Three equal idlers in a row carry the drive along each arm of a robot, from the body axle to the wheel at the tip. Design the idler.

- Centres are 14.4 mm apart. The gears at both ends of the row have 18 teeth, module 0.8, a 20° pressure angle and a 4 mm face.
- The idler turns on a 3 mm steel pin.
- Measured from the arm's inner face, the chamber runs from 1.5 to 6.0 mm, and the end gears' teeth from 1.8 to 5.8 mm. The chamber's side walls are 8.7 mm from the line of centres.
- Torque is up to 0.11 N m at 100 rpm, in both directions.
- The arm is closed and is not greased in service.
- Four arms a robot, 12 idlers: 120 a year.

With equal centres, every idler has the same 18 teeth of module 0.8 as the end gears. The tip diameter is 16 mm, which leaves 0.7 mm to the chamber's side walls.

The tooth force is 0.11 N m / 7.2 mm = 15 N. On a 4 mm face that bends the tooth root to about 15 MPa, so acetal is strong enough and runs without grease. The blanks are turned and the teeth hobbed.

Both neighbours push the idler the same way, so the pin carries about 31 N. Over 3 × 4 mm that is 2.6 MPa, at a rubbing speed of only 0.016 m/s.

The bore is 3.1 mm, a free fit on the pin. A 4 mm face matches the neighbours and leaves 0.5 mm of end room in the chamber. The gear has no hub, so it can go in either way round.

CAD program (FreeCAD, mm):

```python
"""Idler gear."""

import math
import FreeCAD as App
import Part
from FreeCAD import Vector

WHEEL_MODULE, WHEEL_TEETH, WHEEL_FACE = 0.8, 18, 4
BACKLASH = 0.12
PRESSURE_ANGLE = 20
IDLER_BORE = 3.1


def polar(r, angle):
    return Vector(r * math.cos(math.radians(angle)), r * math.sin(math.radians(angle)), 0)


def gear_outline(module, teeth):
    """Involute spur teeth, the first one on +x."""
    pitch, alpha = module * teeth / 2, math.radians(PRESSURE_ANGLE)
    base, tip, root = pitch * math.cos(alpha), pitch + module, pitch - 1.25 * module
    involute = lambda a: math.tan(a) - a
    half = lambda r: math.degrees((math.pi * module / 2 - BACKLASH) / (2 * pitch) + involute(alpha) - involute(math.acos(base / r)))
    step, mid = 360 / teeth, (base + tip) / 2
    edges = []
    for a in (k * step for k in range(teeth)):
        edges += [
            Part.LineSegment(polar(root, a - half(base)), polar(base, a - half(base))).toShape(),
            Part.Arc(*(polar(r, a - half(r)) for r in (base, mid, tip))).toShape(),
            Part.Arc(polar(tip, a - half(tip)), polar(tip, a), polar(tip, a + half(tip))).toShape(),
            Part.Arc(*(polar(r, a + half(r)) for r in (tip, mid, base))).toShape(),
            Part.LineSegment(polar(base, a + half(base)), polar(root, a + half(base))).toShape(),
            Part.Arc(polar(root, a + half(base)), polar(root, a + step / 2), polar(root, a + step - half(base))).toShape(),
        ]
    return Part.Face(Part.Wire(edges))


gear = gear_outline(WHEEL_MODULE, WHEEL_TEETH).extrude(Vector(0, 0, WHEEL_FACE))
gear = gear.cut(Part.makeCylinder(IDLER_BORE / 2, WHEEL_FACE + 2, Vector(0, 0, -1)))

result = gear
Part.show(result)
```
